- Carries the swivel of a mower's nose caster, and drops 10 mm when the nose is lifted, so that a sensor notices.
- Datum: swivel axis; heights above the ground with the mower standing; mm.
- Hull: a blind bore, 28.6 at z 116 tapering to 28.2 at z 139; stop face at z 116.
- Two hull posts, 8.3 diameter, at x ±37, end at z 103 with washers 12 wide.
- Two springs, 8.5 outside and 7.5 inside, at x ±23, push down from z 129.5 and are 13.5 long when fitted.
- Stem: 8 diameter, in two 8 × 22 × 7 bearings at z 110 and 127, with a 12 × 10 spacer between. A 14 mm clip goes on from the side at z 134.
- The fork's boss, 15.6 wide, ends at z 108.
- Magnet 6 × 3 at y +26, facing up.
- 77 N upward, or sideways at z 46. Wet, muddy.
- 40,000 a year.

This part must slide freely in a wet bore for years. PBT-GF30 hardly swells in water, so a play of 0.3 mm a side is enough. The body tapers with the bore, which also gives the mould its draft.

A sideways knock of 77 N acts 67.5 mm below the lower bearing. With 17 mm between the bearings, the upper one takes 77 × 67.5/17 = 306 N. Both outer rings sit against shoulders and are gripped by crush ribs. A thin web between them keeps the loose spacer in line while the stem is pushed through.

A 3 mm flange stops against the hull. Its two arms run on the posts with 8.65 mm holes, so the cartridge can't turn, and the washers end the drop. Two pegs guide the springs and still stand 1 mm above the hull's stop face at full drop. A third arm holds the magnet. A notch in the top lets the clip in from the side.

The part in CadQuery (millimetres):

```python
"""Caster cartridge."""

import math
import cadquery as cq

WALL = 3
DRAFT = 1.5
SIDES = (1, -1)
CASTER_DROP = 10
NOSE_Z = 116
PRESS = 0.1  # by which a moulded seat is smaller than what is pressed in; each such part is knurled or trapped as well
CARTRIDGE_D, CARTRIDGE_Z, CARTRIDGE_POST, LIFT_MAGNET = 28, (109.5, 138), 37, 26
LIFT_SPRING_X = 23
STEM_BEARINGS = (110, 127)


def tan(degrees):
    return math.tan(math.radians(degrees))


def drafted(x, w, l, root, tip, draft=DRAFT):
    """A rectangular block centred on (x, 0) at height root, narrowing toward height tip."""
    inset = abs(tip - root) * tan(draft)
    return (
        cq.Workplane("XY", origin=(x, 0, root))
        .rect(w, l)
        .workplane(offset=tip - root)
        .rect(w - 2 * inset, l - 2 * inset)
        .loft(ruled=True)
    )


def post(x, y, root, tip, d, draft=0.75):
    """A round boss or core pin of diameter d at height root, narrowing toward height tip."""
    base, way, height = cq.Vector(x, y, root), cq.Vector(0, 0, math.copysign(1, tip - root)), abs(tip - root)
    if draft:
        return cq.Solid.makeCone(d / 2, d / 2 - height * tan(draft), height, base, way)
    return cq.Solid.makeCylinder(d / 2, height, base, way)


def bearing_seat(d, floor, mouth, ribs=7):
    """A drafted bore; eight crush ribs, so long from its floor, grip a ring of diameter d."""
    end = floor + math.copysign(ribs, mouth - floor)
    crush = drafted(d / 2, 2, 2.4, floor, end, draft=1).cut(post(0, 0, floor, mouth, d - PRESS, 0))
    seat = cq.Workplane(obj=post(0, 0, floor, mouth, d + 0.2, -0.6))
    for k in range(8):
        seat = seat.cut(crush.rotate((0, 0, 0), (0, 0, 1), 22.5 + k * 45))
    return seat


def lobe(length, angle, d, root, tip):
    """An arm from the axis that ends round at the given length and angle."""
    sections = []
    for z, inset in ((root, 0), (tip, abs(tip - root) * tan(DRAFT))):
        half, end = d / 2 - inset, length + d / 2 - inset
        sections.append(
            cq.Workplane("XY", origin=(0, 0, z))
            .moveTo(inset, -half)
            .lineTo(length + 0.3, -half)
            .tangentArcPoint((end, -0.3), relative=False)
            .lineTo(end, 0.3)
            .tangentArcPoint((length + 0.3, half), relative=False)
            .lineTo(inset, half)
            .close()
            .val()
        )
    return cq.Solid.makeLoft(sections, True).rotate(cq.Vector(0, 0, 0), cq.Vector(0, 0, 1), angle)


STEM_GROOVE = STEM_BEARINGS[1] + 7.1
SPACER_WEB = (120.8, 123.2)  # keeps the spacer between the inner rings in line

(low, high), flange = CARTRIDGE_Z, NOSE_Z - WALL

# body, with its arms and spring pegs
cartridge = (
    cq.Workplane(obj=post(0, 0, flange, high, CARTRIDGE_D + 0.05, 0.55))
    .union(post(0, 0, flange, low, CARTRIDGE_D))
    .union(lobe(CARTRIDGE_POST, 0, 14, flange, NOSE_Z))
    .union(lobe(CARTRIDGE_POST, 180, 14, flange, NOSE_Z))
    .union(lobe(LIFT_MAGNET, 90, 11, flange, NOSE_Z))
    .union(post(0, LIFT_MAGNET, flange, flange - 1.6, 10))
)
for s in SIDES:
    cartridge = cartridge.union(post(s * LIFT_SPRING_X, 0, NOSE_Z - 1, NOSE_Z + CASTER_DROP + 1, 7, 1.5))

# stem bore and bearing seats
cartridge = (
    cartridge.cut(post(0, 0, low, SPACER_WEB[0], 20.2))
    .cut(post(0, 0, high, SPACER_WEB[1], 20.4))
    .cut(post(0, 0, SPACER_WEB[0] - 1, SPACER_WEB[1] + 1, 12.7, -2))
    .cut(bearing_seat(22, STEM_BEARINGS[0] + 7, low - 1, 4))
    .cut(bearing_seat(22, STEM_BEARINGS[1], high + 1, 4))
    .cut(drafted(-CARTRIDGE_D / 2, 16, 15.4, high + 1, STEM_GROOVE - 0.4))  # the clip goes in through this notch
)

# holes in the pegs and arms, and the magnet's pocket
for s in SIDES:
    cartridge = cartridge.cut(post(s * LIFT_SPRING_X, 0, flange - 1, NOSE_Z + 8.5, 3.6))
    cartridge = cartridge.cut(post(s * CARTRIDGE_POST, 0, flange - 1, NOSE_Z + 1, 8.65, -1))
cartridge = cartridge.cut(post(0, LIFT_MAGNET, NOSE_Z - 3.1, NOSE_Z + 1, 6.15, 0))

result = cartridge
```
